This side wall carries one end of a tilting cradle and the outer end of the shaft that drives it. Datum: the tilt axis, x to the rear, z up.

- Two flange bearings bolt on from outside, with no room for nuts inside: one at 0, 0, one 395 mm away, 51 degrees below horizontal to the rear. Each has an 80 mm spigot, 8 mm long, a 125 mm flange and four M10 x 20 screws on a 100 mm circle at 45 degrees, through 9.5 mm lugs. Their distance sets a gear mesh.
- If the drive stalls they carry 18 kN and 12 kN.
- The wall stands on a tube at z = -518 and ends at x = 480.
- At its stop, just past full tilt, the table's rim reaches x = 57, z = -267. A 6.4 mm strip on your front edge must clear it.
- Level, the table's underside is at z = 87, and 11 mm of cover lies on your top edge.
- A switch cable needs a 16 mm grommet hole at 100, -190.

Indoors; 200 a year.

Two bearing seats at an exact distance and an otherwise plain outline suit one laser-cut plate of S235. The seats are cut undersize and bored together in one set-up, so the 395 mm does not depend on the laser or on welding.

The plate is 12.7 mm thick. It holds the M10 threads itself, with about 10 mm engaged, and the pressure on the bearing's 8 mm spigot at stall is only 18,000 / (80 x 8) = 28 MPa.

Around the pivot the edge is an arc of 63 mm radius, just covering the bearing's flange and leaving 8 mm outside the threads. It also puts the top edge at z = 63, so the cover ends 13 mm under the table.

Below the pivot the front edge leans 23 degrees back to x = 79, then drops straight to the tube. With the strip on it, about 4 mm remains to the rim at that stop. The foot is 401 mm long, which gives a long weld.

CAD program (build123d, mm):

```python
"""Far wall, drawn flat about the tilt axis: x to the rear, y up (the brief's z), z inward from the outer face."""

from math import cos, radians, sin, sqrt
from build123d import *

CUT = Mode.SUBTRACT


def polar(r, angle, centre=(0, 0)):
    return centre[0] + r * cos(radians(angle)), centre[1] + r * sin(radians(angle))


def bolt_circle(d, count, first=0, centre=(0, 0)):
    return [polar(d / 2, first + 360 * k / count, centre) for k in range(count)]


PIVOT_Z = 648
PAD_T = 9.53
TUBE_H = 120
DECK = PAD_T + TUBE_H
WALL_T, WALL_FRONT, WALL_REAR = 12.7, 79, 480
EAR_R, SLOPE, SLOPE_OFFSET = 63, 23, 41  # the front edge leans by SLOPE and passes the pivot at SLOPE_OFFSET
SLOPE_FOOT = polar(SLOPE_OFFSET, 180 + SLOPE)
EAR_RUN, KNEE_RUN = sqrt(EAR_R**2 - SLOPE_OFFSET**2), (WALL_FRONT - SLOPE_FOOT[0]) / sin(radians(SLOPE))
EAR_END, KNEE = polar(EAR_RUN, SLOPE - 90, SLOPE_FOOT), polar(KNEE_RUN, SLOPE - 90, SLOPE_FOOT)
GROMMET_HOLE = 16
FAR_SWITCH_HOLE = (100, -190)
UNIT_PCD = 100
UNIT_SPIGOT = 80
TILT_MODULE = 5
SECTOR_TEETH = 140
PINION_TEETH = 18
MESH_ANGLE = -51  # from the pivot to the pinion
MESH = polar(TILT_MODULE * (SECTOR_TEETH + PINION_TEETH) / 2, MESH_ANGLE)


def holes(d, places):
    with Locations(*places):
        Circle(d / 2, mode=CUT)


def wall_outline():
    """A side wall about its pivot."""
    with BuildSketch() as wall:
        with BuildLine():
            Polyline(EAR_END, KNEE, (WALL_FRONT, DECK - PIVOT_Z), (WALL_REAR, DECK - PIVOT_Z), (WALL_REAR, EAR_R), (0, EAR_R))
            ThreePointArc((0, EAR_R), (-EAR_R, 0), EAR_END)
        make_face()
    return wall.sketch


def unit_screws(centre=(0, 0)):
    return bolt_circle(UNIT_PCD, 4, 45, centre)


with BuildPart() as wall:
    with BuildSketch():
        add(wall_outline())
        holes(UNIT_SPIGOT, [(0, 0), MESH])
        holes(10, unit_screws() + unit_screws(MESH))
        holes(GROMMET_HOLE, [FAR_SWITCH_HOLE])
    extrude(amount=WALL_T)

result = wall.part
```
